Low kerbs and stones would hit the front suspension and steering of a delivery robot first, so something has to stand in front. Heights are from the ground, lengths ahead of the front axle. The parts to protect begin 63 mm ahead and reach down to 140 mm; the bumper's lower edge is at about 300 mm. Two upright aluminium side cheeks, with inner faces 165 mm from the centreline, join the ends of the guard and carry it to the frame. The steered tyres need the space beyond 180 mm from the centreline at 180 mm ahead, and beyond 205 mm at 98 mm ahead. Nothing may hang below 130 mm. The drive can push the guard against an obstacle with 700 N, in the middle at worst. It is scraped often and sees road salt. We need 100 a year.

A flat 3 mm sheet 98 mm high, held at its ends, would fail: 700 N in the middle of 330 mm gives 58 N m, or nearly 400 MPa. Folded three times, the same sheet becomes a section 99 mm deep from front to back, with a modulus of about 6,900 mm³, which by itself would put the stress at about 8 MPa. But the section is lopsided, so a level push also bends it up or down, and the stress comes to about 17 MPa, still far below what the sheet bears.

The lower face slopes at 45 degrees, from 212 mm down to the foot, so a low stone tends to lift the robot instead of stopping it dead. The flat foot lies at 140 mm, level with the lowest part behind it. It widens to 190 mm from the centreline at its rounded rear corners, which leaves about 14 mm to the space that the steered tyre needs.

The material is 5052 aluminium, which folds at a 4 mm inner radius and welds to the cheeks. It is laser-cut, then folded.

The part in build123d (millimetres):

```python
"""Guard. The front axle is at y = 0 and ahead is toward -y; z is the height from the ground."""

import math
from build123d import *

CLEARANCE = 140
GUARD_T = 3
GUARD_HALF = 165
GUARD_FOOT_HALF = 192
GUARD_LINE = [(-156, 236.5), (-187, 236.5), (-197, 212), (-127, CLEARANCE + GUARD_T / 2), (-98, CLEARANCE + GUARD_T / 2)]
SHEET_R = 4


def both_halves(half):
    return [*half, *[(-x, z) for x, z in half[::-1]]]


def outline(corners, radius=0, grow=0):
    """A polygon, grown by so much, with all its corners rounded."""
    area = sum(a[0] * b[1] - a[1] * b[0] for a, b in zip(corners, [*corners[1:], corners[0]]))
    with BuildSketch() as shape:
        Polygon(*(corners if area > 0 else corners[::-1]), align=None)
        if grow:
            offset(amount=grow, kind=Kind.INTERSECTION)
        if radius:
            fillet(shape.vertices(), radius)
    return shape.sketch


def prism(sketch, plane, start, end):
    """The sketch on that plane, drawn out from start to end along the plane's normal."""
    with BuildPart() as body:
        with BuildSketch(plane.offset(start)):
            add(sketch)
        extrude(amount=end - start, dir=plane.z_dir)
    return body.part


def strip(corners, thickness, radius):
    """The section of a folded sheet: corners along its middle, and the inner radius of its bends."""
    points = [Vector(*c) for c in corners]
    ways = [(b - a).normalized() for a, b in zip(points, points[1:])]
    lefts = [Vector(-w.Y, w.X) for w in ways]
    mitres = [(a + b) * (thickness / 2 / (1 + a.dot(b))) for a, b in zip([lefts[0], *lefts], [*lefts, lefts[-1]])]
    with BuildSketch() as section:
        add(outline([(p.X, p.Y) for p in [*(p + m for p, m in zip(points, mitres)), *[p - m for p, m in zip(points, mitres)][::-1]]]))
        for point, mitre, a, b in zip(points[1:], mitres[1:], ways, ways[1:]):
            inward = mitre * math.copysign(1, a.cross(b).Z)
            fillet(section.vertices().sort_by_distance(point + inward)[0], radius)
            fillet(section.vertices().sort_by_distance(point - inward)[0], radius + thickness)
    return section.sketch


foot = GUARD_LINE[3][0] + 4
with BuildPart() as guard:
    add(prism(strip(GUARD_LINE, GUARD_T, SHEET_R), Plane.YZ, -GUARD_HALF, GUARD_HALF))
    add(prism(outline(both_halves([(GUARD_HALF + 12, foot), (GUARD_FOOT_HALF, GUARD_LINE[4][0])]), 3), Plane.XY, CLEARANCE, CLEARANCE + GUARD_T))

result = guard.part
```
